We need the lid of a small gearbox that swings as the wheel arm of a floor robot; the same piece should fit left and right arms, 40,000 a year in all. Distances run from the motor's shaft toward the axle, heights outboard from the motor's face. The box's rim lies at 15.5 mm and wraps circles of 17.5, 23 and 5.5 mm radius at 0, 57.4 and 82.9 mm; its inside lies 2 mm within that outline. Its screw bosses, for 2.2 mm tapping screws, stand at −13 and 81.9 mm on the centreline, and at 17 mm, 15 mm to either side. Two 2 mm gear pins at 14.5 and 33.4 mm end at 16.8 mm, and their gears at 14 mm. The axle's outer bush, 6 mm in bore and 10 mm across, lies from 15 to 21 mm and takes up to 75 N. The arm pivots about the shaft in a 10.3 mm bearing from 20 to 22.3 mm. The wheel's boss turns from 25 mm outward.

Everything the neighbours ask for is symmetrical about the centreline, so I keep the cover symmetrical too, and one mould serves both arms. It is a 2 mm plate of PC-ABS with a 1.2 mm lip that drops inside the box and finds its place before the screws go in.

The bush is pressed in from the inside, against a lip at the outer end. Its seat is 9.94 mm, parallel only over the last 2.9 mm, and tapered before that so that it starts easily and leaves the core. The boss round it is 14.2 mm across and ends at 22.5 mm, clear of the wheel.

Over the motor's shaft stands the pivot, 10 mm across and 4 mm long, on a 13 mm shoulder that keeps the arm from drifting outboard. I core it out to 6 mm so that it doesn't sink. Two small bosses hold the gear pins in 2.05 mm holes and leave the gears 0.2 mm of room at this end.

CAD program (build123d, mm):

```python
"""Gear cover."""

import math
from build123d import *

DRAFT = 1  # walls and bosses
RIB_DRAFT = 0.6  # ribs, bores and deep cores
PILOT = 2.35
SMALL_BOSS = 5
SMALL_CLEAR = 2.5
SEAT_LAND = 2.9  # the length of a moulded press seat that has no draft
SIDES = (-1, 1)  # left, right
STAGES = [(0.5, 12, 46), (0.6, 12, 51), (0.8, 12, 48)]
STATIONS = [sum(m * (a + b) / 2 for m, a, b in STAGES[:k]) for k in range(4)]  # motor, two pins, axle
ARM = STATIONS[3]
CASE = [(0, 17.5), (ARM, 23), (ARM + 25.5, 5.5)]  # circles that the gear case wraps
CASE_H, CASE_WALL = 15.5, 2
ARM_SCREW_R = 24.5  # from the axle to the screw behind the wheel
CASE_SCREWS = {(-13, 0): 180, (17, 15): 90, (17, -15): -90, (ARM + ARM_SCREW_R, 0): 0}  # each with the bearing of its nearest wall
GEAR_Z1 = 14
GEAR_PIN_D = 2
GEAR_PIN_L = 16
GEAR_PIN_Z = 0.8
TRUNNION_D = 10
TRUNNION_Z = 19.7
TRUNNION_L = 4
BUSH, BUSH_Z = (6, 10, 6), (-3, 15)  # sintered bushes


def tan(angle):
    return math.tan(math.radians(angle))


def wrap(circles, inset=0):
    """The outline that a band takes round circles (x, radius) in a row."""
    on = lambda x, r, a: Vector(x + (r - inset) * math.cos(a), (r - inset) * math.sin(a))
    turns = [math.pi] + [math.acos((r0 - r1) / (x1 - x0)) for (x0, r0), (x1, r1) in zip(circles, circles[1:])] + [0]
    edges = [Edge.make_three_point_arc(*(on(*circles[k], a) for a in angles)) for k, angles in ((0, (turns[1], math.pi, -turns[1])), (-1, (-turns[-2], 0, turns[-2])))]
    for s in SIDES:
        edges += [Edge.make_line(on(*a, s * t), on(*b, s * t)) for a, b, t in zip(circles, circles[1:], turns[1:])]
        edges += [Edge.make_three_point_arc(*(on(*c, s * a) for a in (t0, (t0 + t1) / 2, t1))) for c, t0, t1 in zip(circles[1:-1], turns[1:], turns[2:])]
    return Face(Wire(edges))


def drafted(face, z0, z1, angle=DRAFT):
    """Extrudes an outline from z0 up or down to z1; its sides lean in by angle."""
    solid = Solid.extrude(face.translate((0, 0, z0)), (0, 0, z1 - z0))
    sides = [f for f in solid.faces() if abs(f.normal_at().Z) < 0.01]
    return solid.draft(sides, Plane((0, 0, z0), z_dir=(0, 0, z1 - z0)), angle) if angle else solid


def peg(x, y, d, z0, z1, angle=DRAFT):
    """A round boss or hole, d across at z0 and narrower toward z1."""
    plane, high = Plane((x, y, z0), x_dir=(1, 0, 0), z_dir=(0, 0, z1 - z0)), abs(z1 - z0)
    return Solid.make_cone(d / 2, d / 2 - high * tan(angle), high, plane) if angle else Solid.make_cylinder(d / 2, high, plane)


def pilot(x, y, z0, z1, d=PILOT, angle=RIB_DRAFT):
    """A tapered hole that enters at z0, with its lead-in; here it begins the bush's seat."""
    return peg(x, y, d, z0, z1, angle) + peg(x, y, d + 0.8, z0, z0 + math.copysign(0.7, z1 - z0), 35)


def press_seat(x, y, z0, z1, d):
    """A bore that enters at z0 and tapers to a parallel land of d at its far end."""
    land = z1 + math.copysign(SEAT_LAND, z0 - z1)
    return pilot(x, y, z0, land, d + 2 * abs(land - z0) * tan(RIB_DRAFT)) + peg(x, y, d, land, z1, 0)


outside, bush_top = CASE_H + CASE_WALL, BUSH_Z[1] + BUSH[2]
with BuildPart() as cover:
    with BuildSketch(Plane.XY.offset(CASE_H)):
        add(wrap(CASE, CASE_WALL + 0.1))
        add(wrap(CASE, CASE_WALL + 1.2), mode=Mode.SUBTRACT)
        with Locations(*CASE_SCREWS):
            Circle(SMALL_BOSS + 1.5, mode=Mode.SUBTRACT)
    extrude(amount=-1.2)  # lip inside the case
    add(drafted(wrap(CASE, 0.15), CASE_H, outside, 0))
    add([peg(x, 0, 5, CASE_H, GEAR_Z1 + 0.2) for x in STATIONS[1:3]] + [peg(ARM, 0, BUSH[1] + 4, CASE_H, BUSH_Z[1])])
    add([peg(0, 0, TRUNNION_D + 3, outside, TRUNNION_Z), peg(0, 0, TRUNNION_D, TRUNNION_Z, TRUNNION_Z + TRUNNION_L, RIB_DRAFT), peg(ARM, 0, BUSH[1] + 4.2, outside, bush_top + 1.5)])
    add(peg(0, 0, TRUNNION_D - 4, TRUNNION_Z + TRUNNION_L, outside), mode=Mode.SUBTRACT)
    add([peg(x, 0, GEAR_PIN_D + 0.05, GEAR_Z1, GEAR_PIN_Z + GEAR_PIN_L + 0.05, 0) for x in STATIONS[1:3]], mode=Mode.SUBTRACT)
    add([press_seat(ARM, 0, BUSH_Z[1], bush_top, BUSH[1] - 0.06), peg(ARM, 0, BUSH[0] + 0.8, bush_top, bush_top + 2, 0)], mode=Mode.SUBTRACT)
    add([peg(x, y, SMALL_CLEAR, CASE_H, outside, 0) for x, y in CASE_SCREWS], mode=Mode.SUBTRACT)

result = cover.part
```
